This die holds the flange of a 4 mm eyelet while an opposing die rolls the barrel. It is one of a pair in hand pliers made 100,000 a year.

Measured from the jaw face on which it stands:

- The jaw is a 1.5 mm steel web with a 5.3 mm hole, flat for 7.5 mm and 13.5 mm wide overall. It ends in a half-round nose centred on the hole, where the flat stops 3.75 mm from the hole's axis. Behind it is a channel 10.5 mm wide.
- The die's rim must stand 7.0 mm high.
- Eyelet: flange 7.4 to 7.5 mm, bore 4.1 mm.
- When the eyelet is finished, the opposing pilot reaches 1.7 mm past the rim's plane. It is 3.8 mm across there, narrows 15° a side, and may be 0.2 mm off-centre. It must not touch.
- Force: up to 1,090 N along the axis, for 10,000 eyelets.
- The die must not fall out or need a loose fastener.

Two fits settle the face. The flange needs a seat just over 7.5 mm, so a ring-shaped hollow 7.7 mm across and 0.5 mm deep takes it. A lip 0.25 mm below the rim surrounds the bore and helps to centre the eyelet. The bore is 4.2 mm right through; at the lip the pilot has narrowed to about 3.65 mm, which leaves 0.27 mm a side against the 0.2 mm error.

A 9.5 mm body leaves a 0.9 mm rim round the seat, rounded edge included. Its shoulder passes 1,090 N to about 29 mm² of flat jaw, or 38 MPa.

The tail is a tube of 5.2 mm with a 0.5 mm wall, flared at 45° to 6.4 mm behind the web. It carries no setting force.

The die is cold headed from C10C steel. The face is case hardened 0.3 mm deep for wear, while the tail is kept soft so that it flares without cracking. Thin nickel keeps off rust.

CAD program (CadQuery, mm):

```python
"""Hollow die. Shoulder on z = 0. The eyelet's rim lies in the seat, centred by its wall and the lip; the bore clears the pilot."""

from math import sqrt
import cadquery as cq

SHEET = 1.5
DIE_HOLE = 5.3
DIE_D, DIE_HEIGHT, EDGE_R = 9.5, 7, 0.3
DIE_BORE, LIP_DEPTH = 4.2, 0.25
SEAT_D, SEAT_DEPTH, SEAT_R = 7.7, 0.5, 0.95  # the ring-shaped seat, and the radius of its section
TAIL_PLAY = 0.1
TAIL_WALL = 0.5
SPREAD = 0.6  # a die's tail is flared so far, at 45 degrees


def flared_tail():
    """A die's tubular tail: it runs down from z = 0 through the jaw and is flared behind it."""
    outside = (DIE_HOLE - TAIL_PLAY) / 2
    bore, knee = outside - TAIL_WALL, TAIL_PLAY / 2 - SHEET
    wall = TAIL_WALL / sqrt(2)  # the flared wall's thickness along x and z
    return (
        cq.Workplane("XZ")
        .moveTo(outside, 0)
        .lineTo(outside, knee)
        .line(SPREAD, -SPREAD)
        .line(-wall, -wall)
        .line(-SPREAD, SPREAD)
        .tangentArcPoint((bore, knee), relative=False)
        .lineTo(bore, 0)
        .close()
        .revolve(360, (0, 0, 0), (0, 1, 0))
    )


bore, outside = DIE_BORE / 2, DIE_D / 2
seat = SEAT_D / 2 - sqrt(SEAT_R**2 - (SEAT_R - SEAT_DEPTH) ** 2)
lip = seat - sqrt(SEAT_R**2 - (SEAT_R - SEAT_DEPTH + LIP_DEPTH) ** 2)  # where the seat meets the lip
die = (
    cq.Workplane("XZ")
    .moveTo(bore, 0)
    .lineTo(outside - EDGE_R, 0)
    .tangentArcPoint((EDGE_R, EDGE_R))
    .lineTo(outside, DIE_HEIGHT - EDGE_R)
    .tangentArcPoint((-EDGE_R, EDGE_R))
    .lineTo(SEAT_D / 2, DIE_HEIGHT)
    .threePointArc((seat, DIE_HEIGHT - SEAT_DEPTH), (lip, DIE_HEIGHT - LIP_DEPTH))
    .lineTo(bore + EDGE_R / 2, DIE_HEIGHT - LIP_DEPTH)
    .tangentArcPoint((-EDGE_R / 2, -EDGE_R / 2))
    .close()
    .revolve(360, (0, 0, 0), (0, 1, 0))
    .union(flared_tail())
)

result = die
```
